Under the floors of a laboratory chest freezer, two rails tie the cold chest to the machine compartment beside it and carry the castors and levelling feet; 800 are needed a year. Measured from the cabinet's left end, the chest floor runs to 1529 mm and the machine floor from 1530 to 2020 mm, with their undersides level; M10 castor stems pass up at 110, 1005 and 1900 mm, M10 feet at 45 and 1470 mm, and each castor swivels within a 71 mm circle. The welded chest is stiff over its own length, but beyond the last foot two 24 kg compressors, centred at 1800 mm, put up to 330 N on one rail, which must fit between end walls at 1.2 and 2024.8 mm and stay above a skirt edge 35 mm below the floors, where meltwater and detergent may reach it.

The rail has to bridge two floors, let five M10 stems through and bear an overhang. I saw it from 80 x 25 x 3 mm S235 channel and drill it. The flat back faces up and welds to both floors. Only then is it powder coated against the wet, as a coat put on earlier would foul the welds and burn off beside them. The legs point down, 74 mm apart inside, so a castor's 71 mm circle fits between them. At 25 mm deep they end 10 mm above the skirt's edge.

One length of 2018.8 mm passes under the joint between the floors. It starts at the left wall's inner face and stops 4.8 mm short of the right one.

Bending under the compressors is worst at the last foot's hole, where the section modulus is about 970 mm³: 330 N x 330 mm / 970 mm³ = 112 MPa, about half of the steel's 235 MPa yield. The five holes are 11 mm, clearance for M10.

The part in CadQuery (millimetres):

```python
"""Base rail, drawn upside down: fitted, its legs point down. x runs from the cabinet's left end."""

import cadquery as cq

WIDTH = 2026
CHEST = 1530
SHEET = 1.2
RAIL_W = 80
RAIL_H = 25
RAIL_WALL = 3
RAIL_END = WIDTH - 6
CASTOR_X = (110, 1005, 1900)
LEVELLER_X = (45, CHEST - 60)
CLEAR = {3: 3.4, 4: 4.5, 5: 5.5, 6: 6.6, 8: 9, 10: 11}


def channel(w, h, wall, start, end):
    """Its back lies on z = 0, its legs rise."""
    return (
        cq.Workplane("YZ", origin=(start, 0, 0))
        .moveTo(-w / 2, 0)
        .lineTo(w / 2, 0)
        .lineTo(w / 2, h)
        .lineTo(w / 2 - wall, h)
        .lineTo(w / 2 - wall, wall)
        .lineTo(-w / 2 + wall, wall)
        .lineTo(-w / 2 + wall, h)
        .lineTo(-w / 2, h)
        .close()
        .extrude(end - start)
    )


holes = (
    cq.Workplane("XY")
    .pushPoints([(x, 0) for x in CASTOR_X + LEVELLER_X])
    .circle(CLEAR[10] / 2)
    .extrude(RAIL_WALL)
)

result = channel(RAIL_W, RAIL_H, RAIL_WALL, SHEET, RAIL_END).cut(holes)
```
